- Job: the fixed hollow post in the middle of a pneumatic indexing table. Tooling lines pass up through it and need 20 mm clear.
- Datum: the table's underside on the centre axis, z up.
- The housing offers a seat 80 mm across and 4.5 mm deep in its underside. In the seat are four M5 threads on a 64 mm circle, the first at 45° from x, and a 4 mm dowel at x 32, y 0. Nothing may stand below z 0.
- Two 1 mm cover sheets at z 1.5 slide in from the middle; this part must shut them in.
- A hollow pinion with a 35 mm bore turns 120° on the post and slides 6 mm, between z 5 and 68.5.
- Above it the disc plate turns round the post with a 35 mm bore and must not touch it. Its O-ring, 2 mm thick in a 38 mm groove, seals on the post at z 72.
- The top must stay under the disc face at z 79.
- Load: an overload puts 3,250 N on the pinion's 20° teeth at z 33, or 3,460 N across the post.
- Greased; 5 to 60 °C. We need 600 a year.

The post must be hollow for the lines, yet thin enough for the pinion's 35 mm bore. A 22 mm bore and a 34.95 mm journal leave a wall of 6.5 mm. At the foot the overload gives 3,460 N · 28.5 mm / 3,530 mm³ = 28 MPa, so stiffness and wear matter more than strength.

I turn post and foot in one piece from C45. The journal is hardened and ground, because the pinion turns and slides on it; the rest is zinc-plated.

Above z 69 the post drops to 34.7 mm. The disc plate then has 0.15 mm of air all round, and only its O-ring touches. The top edge tapers to 33.5 mm and leads that ring on.

The foot fills its seat to 4.5 mm, 0.5 mm below the lowered pinion, and its rim shuts in the covers. Four M5 screws are countersunk to keep the base flat, and a 4 mm dowel sets the angle. The top has an M23 × 1 thread, six M3 holes and two pin holes.

The model, in CadQuery:

```python
"""Flange. The fixed hollow centre."""

import cadquery as cq

M3 = (3, 0.5)
M5 = (5, 0.8)
POST_THREAD = (23, 1)
CLEAR = {M5: 5.5}
SUNK = {M5: 11.2}  # heads to ISO 10642
EDGE = 0.5
BREAK = 0.3
JOURNAL_D = 34.95
POST_TOP_D = 34.7
POST_TOP = 75
JOURNAL_TOP = 69
POST_TAP = 15
POST_CIRCLE, POST_PIN_D, POST_HOLE_DEPTH = 29, 4, 6
FLANGE_D = 80
FLANGE_T = 4.5
FLANGE_CIRCLE = 64
FLANGE_PIN_D = 4


def core(thread):
    return round((thread[0] - thread[1]) * 20) / 20


def turned(profile):
    """Round piece from the (diameter, z) corners of its half section."""
    points = [(d / 2, z) for d, z in profile]
    return cq.Workplane("XZ").polyline(points).close().revolve(360, (0, 0, 0), (0, 1, 0))


FLANGE_OUTSIDE = [(POST_TOP_D - 1.2, POST_TOP), (POST_TOP_D, POST_TOP - 1), (POST_TOP_D, JOURNAL_TOP), (JOURNAL_D, JOURNAL_TOP - EDGE),
                  (JOURNAL_D, FLANGE_T), (FLANGE_D - 0.04 - 2 * EDGE, FLANGE_T), (FLANGE_D - 0.04, FLANGE_T - EDGE),
                  (FLANGE_D - 0.04, BREAK), (FLANGE_D - 0.04 - 2 * BREAK, 0)]
FLANGE_BORE = [(core(POST_THREAD) + 2 * BREAK, 0), (core(POST_THREAD), BREAK),
               (core(POST_THREAD), POST_TOP - POST_TAP), (POST_THREAD[0], POST_TOP - POST_TAP),
               (POST_THREAD[0], POST_TOP - BREAK), (POST_THREAD[0] + 2 * BREAK, POST_TOP)]

flange = turned(FLANGE_OUTSIDE + FLANGE_BORE)

# tapped holes and reamed pin holes in the top of the post
flange = (
    flange.faces(">Z").workplane(origin=(0, 0, POST_TOP))
    .polarArray(POST_CIRCLE / 2, 30, 360, 6).hole(M3[0], POST_HOLE_DEPTH)
    .polarArray(POST_CIRCLE / 2, 30, 360, 6).hole(core(M3), POST_HOLE_DEPTH + 2 * M3[1])
    .polarArray(POST_CIRCLE / 2, 0, 360, 2).hole(POST_PIN_D, POST_HOLE_DEPTH)
    .polarArray(POST_CIRCLE / 2, 0, 360, 2).hole(POST_PIN_D - 0.2, POST_HOLE_DEPTH + 0.6)
)

# countersunk screws and the pin, from under the flange
flange = (
    flange.faces("<Z").workplane(origin=(0, 0, 0))
    .polarArray(FLANGE_CIRCLE / 2, 45, 360, 4).cskHole(CLEAR[M5], SUNK[M5], 90)
    .pushPoints([(FLANGE_CIRCLE / 2, 0)]).hole(FLANGE_PIN_D + 0.1)
)

result = flange
```
